The front of a robot's round base needs a removable white cover, 54° to each side of straight ahead, that takes knocks and disinfectant wipes; heights here are from the floor and radii from the robot's axis. It fills the space between a band, whose top edge lies at 116.5 mm and 222.3 mm radius, and a sheet at 263 mm, and hangs from the underside (258 mm) of a 5 mm steel deck of 217 mm radius by two countersunk M4 screws from above, at 208 mm radius and 34° to each side, while four lugs on the band, at 10° and 33° to each side, steady its foot from inside at 219 mm radius up to 123 mm. A flush window 107 mm wide sits in it from 210 to 254 mm, flush panels with round tops at 233 mm, 22 mm wide there and 24 mm at the foot, straddle its seams with the two side covers, and it is drawn off forward; 1,000 a year.

A curved white skin with bosses, at 1,000 a year, suits injection moulding in ABS, which is tough enough for knocks. It stands water-based disinfectants, but alcohol can craze it where it is stressed, as round the inserts, so wipes with alcohol must first be tried on a fitted cover. The wall is 2.8 mm.

It is drawn from the mould along its height, so the skin leans 0.6°: 220.7 mm radius at the top, 222.2 mm at the foot, where it meets the band. That leaves 0.3 mm to the lugs. The seams to band, panels and window are about 0.3 mm too. Each side edge stops 0.3 mm short of 54°, as the side cover's does, so the seam between them is 0.6 mm.

A ledge 2.5 mm thick reaches in to 212 mm radius and laps 5 mm under the deck, and the skin runs on up past the deck's edge to hide it. Two bosses, 10 mm across and 13 mm deep, take heat-set M4 inserts, because the cover comes off for service and threads cut in ABS would wear.

The window's opening lies across the draw, so a slide forms it. The side edges are notched for half of each panel.

The model, in build123d:

```python
"""Front shell."""

import math
from build123d import *

DOWN = (Align.CENTER, Align.CENTER, Align.MAX)


def around(r, azimuth):
    return r * math.sin(math.radians(azimuth)), -r * math.cos(math.radians(azimuth))


def both(*spots):
    """Each spot, and its twin on the robot's right."""
    return [(side * x, *rest) for x, *rest in spots for side in (1, -1)]


INSERT_D, INSERT_L = 5, 8  # heat-set insert M4
DRAFT = math.tan(math.radians(0.6))  # long walls
RIB_DRAFT = math.tan(math.radians(1))
SEAM = 0.3
DECK_T, LINER_T = 5, 2
SLOT_FLOOR = 265
SCANNER_DECK_Z = SLOT_FLOOR - LINER_T - DECK_T
BAND_Z = 73
BAND_TOP = 116.5
BAND_DIP_Z, BAND_DIP_HALF, BAND_DIP_END = 99, 50, 110
SHELL_TOP, SHELL_R, SHELL_WALL, SHELL_SEAM = SLOT_FLOOR - LINER_T, 220.7, 2.8, 54  # the radius at the top
SHELL_LEDGE_R, SHELL_LEDGE_T = 212, 2.5
SHELL_BOSS_R, SHELL_BOSS_D, SHELL_BOSS_L = 208, 10, 13
FRONT_BOSSES = both(around(SHELL_BOSS_R, 34))
SIDE_PANEL_W, SIDE_PANEL_TOP = 22, 233
WINDOW_TOP, WINDOW_HALF, WINDOW_LOW, WINDOW_CORNER = 254, 48, 210, 5.5
WINDOW_BELLY = [(36, 224), (20, WINDOW_LOW)]  # control points of its lower edge
RING_TOP = 318
RING_R = 225


def half_section(*points):
    """A closed outline of (r, z) corners, to be turned about z."""
    with BuildSketch(Plane.XZ) as section:
        Polygon(*points, align=None)
    return section.sketch


def above_band(lift=0):
    """All that lies above the band's top edge, which dips only at the robot's sides, clear of this cover."""
    top, low = BAND_TOP + lift, BAND_DIP_Z + lift
    with BuildPart() as room:
        with BuildSketch(Plane.YZ):
            with BuildLine():
                for side in (1, -1):
                    Spline((side * BAND_DIP_HALF, low), (side * BAND_DIP_END, top), tangents=[(side, 0), (side, 0)])
                    Polyline((side * BAND_DIP_END, top), (side * 2 * RING_R, top), (side * 2 * RING_R, RING_TOP))
                Line((-BAND_DIP_HALF, low), (BAND_DIP_HALF, low))
                Line((-2 * RING_R, RING_TOP), (2 * RING_R, RING_TOP))
            make_face()
        extrude(amount=2 * RING_R, both=True)
    return room.part


def shell_r(z):
    return SHELL_R + (SHELL_TOP - z) * DRAFT


def window_outline(grow=0):
    with BuildSketch(Plane.XZ) as outline:
        with BuildLine():
            Line((-WINDOW_HALF, WINDOW_TOP), (WINDOW_HALF, WINDOW_TOP))
            for side in (1, -1):
                corner = JernArc((side * WINDOW_HALF, WINDOW_TOP), (side, 0), WINDOW_CORNER, -side * 128)
                Bezier(corner @ 1, *[(side * x, z) for x, z in WINDOW_BELLY], (0, WINDOW_LOW))
        make_face()
        if grow:
            high = WINDOW_TOP - WINDOW_LOW
            scale(by=(1 + 1.4 * grow / (WINDOW_HALF + WINDOW_CORNER), 1 + 2 * grow / high, 1), about=(0, WINDOW_LOW + high / 2, 0))
    return outline.sketch


def side_panel_outline(grow=0):
    half, centre = SIDE_PANEL_W / 2 + grow, SIDE_PANEL_TOP - SIDE_PANEL_W / 2
    foot = half + (centre - BAND_Z) * DRAFT
    with BuildSketch(Plane.XZ) as outline:
        with BuildLine():
            Polyline((half, centre), (foot, BAND_Z), (-foot, BAND_Z), (-half, centre))
            ThreePointArc((half, centre), (0, centre + half), (-half, centre))
        make_face()
    return outline.sketch


LEDGE_LOW = SCANNER_DECK_Z - SHELL_LEDGE_T


def side_notches():
    with BuildPart() as notches:
        for side in (1, -1):
            extrude(side_panel_outline(SEAM).rotate(Axis.Z, side * SHELL_SEAM), RING_R + 5, dir=(*around(1, side * SHELL_SEAM), 0))
    return notches.part


def base_shell(start, sweep, bosses):
    """A length of the base's skin, from the azimuth start. It hangs from the deck by its bosses, and slides out once their screws are drawn from above."""
    inner = lambda z: shell_r(z) - SHELL_WALL
    low = BAND_DIP_Z - 1
    with BuildPart() as shell:
        section = half_section((shell_r(low), low), (SHELL_R, SHELL_TOP), (inner(SHELL_TOP) + 0.2, SHELL_TOP), (inner(SCANNER_DECK_Z), SCANNER_DECK_Z), (SHELL_LEDGE_R, SCANNER_DECK_Z),
                               (SHELL_LEDGE_R, LEDGE_LOW), (inner(LEDGE_LOW), LEDGE_LOW), (inner(low), low))
        gap = math.degrees(SEAM / SHELL_R)
        revolve(section.rotate(Axis.Z, start + gap - 90), Axis.Z, sweep - 2 * gap)
        add(above_band(SEAM), mode=Mode.INTERSECT)
        add(side_notches(), mode=Mode.SUBTRACT)
        with Locations(*[(x, y, SCANNER_DECK_Z) for x, y in bosses]):
            Cone(SHELL_BOSS_D / 2, SHELL_BOSS_D / 2 + SHELL_BOSS_L * RIB_DRAFT, SHELL_BOSS_L, align=DOWN)
            Cylinder(SHELL_BOSS_D / 2 + 3, SHELL_LEDGE_T, align=DOWN)
            Cylinder(INSERT_D / 2, INSERT_L + 2.5, align=DOWN, mode=Mode.SUBTRACT)
    return shell.part


with BuildPart() as shell:
    add(base_shell(-SHELL_SEAM, 2 * SHELL_SEAM, FRONT_BOSSES))
    extrude(window_outline(SEAM), RING_R, dir=(0, -1, 0), mode=Mode.SUBTRACT)

result = shell.part
```
